Between a drone's 16 mm round crossbar and the plastic case of its height radar, something flat is needed for the case to seat on. The radar is 84 mm along the bar and 46 mm across, weighs 90 g, and has M3 threads at ±36 mm along and ±14 mm across from its centre. Clamps above the bar use the same four screws. The radar's lead comes out of the bar at the centre, behind a plug 7.5 mm over its corners. The place is open to rain and fertiliser, and 400 aircraft are built a year.

Without a plate, the screws would pull the plastic case against the bar along a single line. A flat sheet spreads that force over the case's whole top and gives the clamps something to close against.

I use 5052-H32, which resists wet and fertiliser well, 2.5 mm thick and laser-cut with no bends. At 400 a year that needs no tooling. The plate is 98 × 54 mm, so it covers the 84 × 46 mm case with 7 mm to spare at the ends and 4 mm at the sides. The corners are rounded by 6 mm. Four 3.4 mm holes match the radar's threads, and an 8 mm hole in the middle passes the lead with its plug already fitted. Tumbling takes off the cut edge before anodising.

CAD program (FreeCAD, mm):

```python
"""Radar plate."""

import FreeCAD as App
import Part
from FreeCAD import Vector

SIDES = (1, -1)
LEAD_WAY_D = 8  # passes the radar's lead with its plug
RADAR_PLATE = (98, 54, 2.5)
SADDLE_X = 36
SADDLE_SCREW = 14
CLEAR = {3: 3.4, 4: 4.5, 5: 5.5, 6: 6.6, 8: 9}
RADAR_SCREWS = [(sx * SADDLE_X, sy * SADDLE_SCREW) for sx in SIDES for sy in SIDES]

length, width, thickness = RADAR_PLATE
plate = Part.makeBox(length, width, thickness, Vector(-length / 2, -width / 2, 0))
corners = [
    e
    for e in plate.Edges
    if abs(e.Vertexes[0].Z - e.Vertexes[1].Z) > thickness / 2
]
plate = plate.makeFillet(6, corners)

holes = [Part.makeCylinder(LEAD_WAY_D / 2, thickness + 2, Vector(0, 0, -1))]
for x, y in RADAR_SCREWS:
    holes.append(Part.makeCylinder(CLEAR[3] / 2, thickness + 2, Vector(x, y, -1)))
plate = plate.cut(holes)

result = plate
Part.show(result)
```
